Cables run close to a fast belt pulley inside a robot's base and must never touch it. Design the cover between them.

- Datum: the motor's axis, on top of its steel plate; x toward the driven pulley.
- Pulley: 54 mm across its flanges, from 6.5 to 26.5 mm high. The shaft ends at 27 mm.
- Belt: 15 mm wide. It leaves toward +x and spreads to about 63 mm across at x 44.
- Plate: reaches from x -46 to 44 and 72 mm to each side. Its front corners are cut off, from x 14 at the sides to y ±44 at the front. It has M4 threads at x -16, y ±52. Four M4 screws with 9 mm washers clamp it at x 0 and -36, y ±63, and must stay within reach.
- A cable bundle of 8 mm crosses above and needs a holding point near x 4, y 14, for an M4 tie mount.
- Speed 6,000 rpm; the plate is shifted to tension the belt.
- It is fitted from the rear, after the motor. 600 a year.

A hood open toward the driven pulley shields the motor pulley from the passing cables and lets the belt out. It stands on the motor plate, so it moves along when the belt is tensioned and its gaps stay the same.

One 3 mm DC01 blank is laser-cut and bent five times: two feet, two top edges and a rear skirt. Inside it is 74 mm wide and 31 high. That leaves 10 mm beside the pulley, over 5 mm beside the spreading belt and 4 mm above the shaft. The skirt hangs 33 mm behind the axis and ends 3 mm above the plate. It is narrower than the hood, which keeps its bend clear of the side bends.

The feet have one hole each, over the plate's threads. They end 1.5 mm short of the clamping screws' washers, and overhang the plate's cut corners in front. The top carries a tapped M4 hole for the tie mount. Tumbling takes the sharpness off the edges near the cables, and zinc protects the steel.

The part in FreeCAD (millimetres):

```python
"""Belt guard."""

import math
import FreeCAD as App
import Part
from FreeCAD import Vector

CLEARANCE = {3: 3.4, 4: 4.5, 5: 5.5, 6: 6.6, 8: 9, 12: 13.5}


def both(*points):
    """Each point and its mirror image across the first axis."""
    return [(u, s * v) for u, v in points for s in ((1, -1) if v else (1,))]


THICK_SHEET = 3
BEND_RADIUS = 3
GUARD_SPAN, GUARD_HALF, GUARD_HIGH, GUARD_FOOT, GUARD_SKIRT = (-28, 44), 37, 31, 57, (-33, 3)  # the hood over the motor pulley, from the motor's axis and the plate's top
GUARD_HOLES, GUARD_SADDLE = both((-16, 52)), (4, 14)


def outline(*corners):
    """A polygon with square corners; a third number at a corner is its radius."""
    points = [Vector(c[0], c[1], 0) for c in corners]
    bends = []
    for i, corner in enumerate(corners):
        p = points[i]
        r = corner[2] if len(corner) > 2 else 0
        back = (points[i - 1] - p).normalize()
        ahead = (points[(i + 1) % len(points)] - p).normalize()
        middle = p + (back + ahead) * (r * (1 - math.sqrt(0.5)))
        bends.append((r, p + back * r, middle, p + ahead * r))
    edges = []
    for (r, start, middle, end), following in zip(bends, bends[1:] + bends[:1]):
        if r:
            edges.append(Part.Arc(start, middle, end).toShape())
        edges.append(Part.makeLine(end, following[1]))
    return Part.Face(Part.Wire(edges))


def symmetric(*half):
    return outline(*half, *[(c[0], -c[1], *c[2:]) for c in half[::-1]])


def across(face, y0, y1):
    """A side view (x, z), drawn straight from y0 to y1."""
    face.Placement = App.Placement(Vector(0, y0, 0), App.Rotation(Vector(1, 0, 0), 90))
    return face.extrude(Vector(0, y1 - y0, 0))


(rear, front), (skirt, gap), t = GUARD_SPAN, GUARD_SKIRT, THICK_SHEET
inner, outer, top = BEND_RADIUS, BEND_RADIUS + t, GUARD_HIGH + t
half = ((GUARD_HIGH, GUARD_HALF, inner), (0, GUARD_HALF, outer), (0, GUARD_FOOT), (t, GUARD_FOOT), (t, GUARD_HALF + t, inner), (top, GUARD_HALF + t, outer))

section = symmetric(*half)
section.Placement = App.Placement(Vector(rear, 0, 0), App.Rotation(Vector(0, 0, 1), Vector(0, -1, 0), Vector(1, 0, 0)))
part = section.extrude(Vector(front - rear, 0, 0))
part = part.fuse(across(outline((rear, GUARD_HIGH), (skirt, GUARD_HIGH, inner), (skirt, gap), (skirt - t, gap), (skirt - t, top, outer), (rear, top)), outer - GUARD_HALF, GUARD_HALF - outer)).removeSplitter()

holes = [Part.makeCylinder(CLEARANCE[4] / 2, t + 2, Vector(x, y, -1)) for x, y in GUARD_HOLES]
holes.append(Part.makeCylinder(4 / 2, t + 2, Vector(*GUARD_SADDLE, GUARD_HIGH - 1)))

result = part.cut(holes)
Part.show(result)
```
